Main shaft of a servo motor. Datum: the shoulder behind the shaft end, forward positive, in mm. The lathe takes 350 at most.
- Coupling: 38 k6 x 80, closed keyway for a 10 x 8 x 70 key, M12 centre thread.
- Lip seal for a 45 journal, from -2 to -9.
- Bearing 45 x 19, from -15 to -34, pressed on from the front.
- Rotor core, bore 50, from -65 to -245, on an 8 x 7 x 180 key, with an 8 thick ring at each end. All are pressed on from the rear, up to a stop at -57.
- A separate rear stub joins at -268 by a shrunk pin 28.04 x 72 and a 6 mm cross pin at -260.
- Loads: 160 N m peak; 1,800 N sideways at +40; 4,600 rpm.

From coupling to joint the shaft measures 348 mm, just inside the lathe's reach. It is turned from C45 bar, which can be hardened where the seal lip runs. The journals are ground between centres, which sit in the cone at the coupling end and in the 60-degree mouth of the stub's bore. That bore is ground in a second holding, with the shaft set true by its ground journals, so they run true to each other.

A 54 mm collar between -34 and -57 stops the bearing on one side and the rotor on the other. The rotor seat is 50.04 mm, a light press, and tapers to 49 at its rear so the packs start easily. Reliefs 0.4 deep let the wheel run out at each ground shoulder.

The rear bore is 28 mm and 78 deep. It is 6 deeper than the pin, and a 3 mm hole lets the trapped air out through the keyway floor. At the coupling keyway, reckoned as a 33 mm bar, the peak loads give about 43 MPa.

CAD program (build123d, mm):

```python
"""Shaft. z = 0 is the shoulder, level with the flange face."""

from math import radians, tan
from build123d import *

LEAD = 0.5  # lead-in chamfers
PRESS = 0.04
K5 = 0.01
PITCH = {2.5: 0.45, 3: 0.5, 4: 0.7, 5: 0.8, 6: 1, 8: 1.25, 12: 1.75}
TAP_DRILL = {2.5: 2.05, 3: 2.5, 4: 3.3, 5: 4.2, 6: 5, 8: 6.8, 12: 10.2}
FRONT_BEARING = (45, 85, 19)  # 6209
FRONT_BEARING_X = -34
SHEET_T, SHEETS = 0.5, 360
STACK_L = SHEET_T * SHEETS
STACK_FRONT_X = -65
STACK_X = STACK_FRONT_X - STACK_L
CORE_BORE = 50
CORE_KEY = (8, 4, STACK_L)
BALANCE_T = 8
END_D, END_L = 38, 80
CENTRE_THREAD_L, CENTRE_CONE_D = 28, 17  # centre hole DIN 332-D M12
END_KEY = (10, 5, 70)  # keyway DIN 6885: width, depth, length
COLLAR_D, RELIEF_W, RELIEF_DEPTH = 54, 2.5, 0.4
STUB_X = -268  # the lathe takes 350 at most, so the rear end is a shrunk-in stub
STUB_PIN_D = 28
STUB_PIN_L = 72
STUB_COLLAR_D = 49
STUB_ROOM, VENT_D = 6, 3  # beyond the pin, and the hole that lets its air out
CROSS_PIN_D = 6
CROSS_PIN_Z = 8


def slope(angle):
    return tan(radians(angle))


END_R, JOURNAL_R, CORE_SEAT_R = (END_D + K5) / 2, (FRONT_BEARING[0] + K5) / 2, (CORE_BORE + PRESS) / 2
COLLAR_X = STACK_FRONT_X + BALANCE_T


def turned(profile, rounds=()):
    """The solid that a closed profile sweeps about Z; rounds: (radius, corners) to fillet."""
    with BuildPart() as solid:
        with BuildSketch(Plane.XZ) as section:
            Polygon(*profile, align=None)
            for radius, corners in rounds:
                fillet([section.vertices().sort_by_distance((*corner, 0))[0] for corner in corners], radius)
        revolve(axis=Axis.Z)
    return solid.part


def ring(inner, outer, z0, z1):
    return turned([(inner, z0), (outer, z0), (outer, z1), (inner, z1)])


def drill_depth(d, thread_l):
    return thread_l + 2 * PITCH[d]


def tapped(d, thread_l):
    """A blind tapped hole down from z = 0: the thread, plain at its major diameter, then the core hole."""
    core, depth = TAP_DRILL[d] / 2, drill_depth(d, thread_l)
    return turned([(0, 1), (d / 2, 1), (d / 2, -thread_l), (core, -thread_l), (core, -depth), (0, -depth - core / slope(59))])


def relief(r, shoulder, way):
    """Grinding relief between a journal of radius r and its shoulder; the journal lies toward way."""
    return ring(r - RELIEF_DEPTH, r + 1, shoulder, shoulder + way * RELIEF_W)


def keyway(r, size, middle):
    """A closed keyway on top of a journal of radius r."""
    width, depth, length = size
    with BuildPart() as cutter:
        with BuildSketch(Plane((0, r - depth, middle), x_dir=(0, 0, 1), z_dir=(0, 1, 0))):
            SlotOverall(length, width)
        extrude(amount=depth + 1)
    return cutter.part


def facing(origin, way):
    return Plane(origin, z_dir=way).location


SHAFT_FRONT = [(END_R - 1, END_L), (END_R, END_L - 1), (END_R, 0), (JOURNAL_R - LEAD, 0), (JOURNAL_R, -3 * LEAD), (JOURNAL_R, FRONT_BEARING_X),
               (COLLAR_D / 2 - LEAD, FRONT_BEARING_X), (COLLAR_D / 2, FRONT_BEARING_X - LEAD), (COLLAR_D / 2, COLLAR_X)]
SHAFT_REAR = [(STUB_COLLAR_D / 2 - LEAD, STUB_X), (STUB_COLLAR_D / 2, STUB_X + LEAD), (STUB_COLLAR_D / 2, STACK_X - BALANCE_T - 2), (CORE_SEAT_R, STACK_X - BALANCE_T), (CORE_SEAT_R, COLLAR_X)]
SHAFT_BORE = [(STUB_PIN_D / 2 + 1, STUB_X), (STUB_PIN_D / 2, STUB_X + 1 / slope(30)), (STUB_PIN_D / 2, STUB_X + STUB_PIN_L + STUB_ROOM)]
SHAFT_RELIEFS = [(END_R, 0, 1), (JOURNAL_R, FRONT_BEARING_X, 1), (CORE_SEAT_R, COLLAR_X, -1)]
STACK_MIDDLE_X = STACK_X + STACK_L / 2
CROSS_PIN_X, VENT_X = STUB_X + CROSS_PIN_Z, STUB_X + STUB_PIN_L + STUB_ROOM / 2

mouth = CENTRE_CONE_D / 2
with BuildPart() as shaft:
    add(turned([(0, END_L), *SHAFT_FRONT, *SHAFT_REAR[::-1], *SHAFT_BORE, (0, SHAFT_BORE[-1][1])]))
    add([relief(*groove) for groove in SHAFT_RELIEFS], mode=Mode.SUBTRACT)
    with Locations((0, 0, END_L)):
        add([tapped(12, CENTRE_THREAD_L), turned([(0, 0), (mouth, 0), (0, -mouth / slope(30))])], mode=Mode.SUBTRACT)
    add(keyway(END_D / 2, END_KEY, END_L / 2), mode=Mode.SUBTRACT)
    add(keyway(CORE_BORE / 2, CORE_KEY, STACK_MIDDLE_X), mode=Mode.SUBTRACT)
    with Locations(facing((0, 0, CROSS_PIN_X), (0, 1, 0))):
        Hole(CROSS_PIN_D / 2)
    with Locations(facing((0, 0, VENT_X), (0, 1, 0))):
        Cylinder(VENT_D / 2, CORE_BORE / 2, align=(Align.CENTER, Align.CENTER, Align.MIN), mode=Mode.SUBTRACT)

result = shaft.part
```
